In a hand press, a screw on each side pushes a roller down. The bridge spans the open top of an upright and takes the screw's reaction.

Datum: the screw's axis and the upright's top.
- Two M8 studs stand up 20 mm from the upright at ±53 mm. Their flat heads, 13 mm across, lie flush with its top and form the seats.
- The M14 screw passes through the middle. It runs in two plain steel nuts, 21 mm across flats, welded all round to the bridge's upper and lower faces.
- Two M8 threaded anchors at ±31 mm hang from the bridge, each pulled down by a spring with about 30 N. Their height is adjusted by turning and locked by a nut above.
- Upward force at the screw: 1.25 kN in use, 4 kN when overtightened, with no lasting bend.
- Painted appearance, damp room.
- 800 a year.

This is a short beam on two studs with 4 kN in the middle. The welded nuts stiffen the part around the screw hole, so the weakest section lies just beside them, about 42 mm from a stud. In 25 x 8 mm flat bar that section has 267 mm³, and 2000 N x 42 mm gives 315 MPa. Mild steel would bend; S355 holds, with little to spare, and still welds.

The bar is sawn to 128 mm, which covers both stud heads. It is drilled 15 mm for the screw, so that only the nuts guide it, and 9 mm for the studs. The anchor holes are tapped M8 right through, so an anchor can be screwed to height and locked from above. They are masked when the bridge is powder coated. At these holes the stress is lower, about 240 MPa at 4 kN, because they lie nearer the studs.

The model, in CadQuery:

```python
"""Bridge."""

import cadquery as cq

CLEAR_M8 = 9
CLEAR_M14 = 15
STUD_X = 53
BRIDGE_L, BRIDGE_W, BRIDGE_T = 128, 25, 8  # stock flat bar; it bears 4 kN from the screw
SPRING_X = 31
UPPER_D = 8
BRIDGE_HOLES = [(0, CLEAR_M14)] + [(s * STUD_X, CLEAR_M8) for s in (-1, 1)]
BRIDGE_TAPS = [(s * SPRING_X, UPPER_D) for s in (-1, 1)]

bridge = cq.Workplane("XY").box(BRIDGE_L, BRIDGE_W, BRIDGE_T, centered=(True, True, False))
for x, d in BRIDGE_HOLES + BRIDGE_TAPS:
    bridge = bridge.faces(">Z").workplane(origin=(0, 0, BRIDGE_T)).pushPoints([(x, 0)]).hole(d)

result = bridge
```
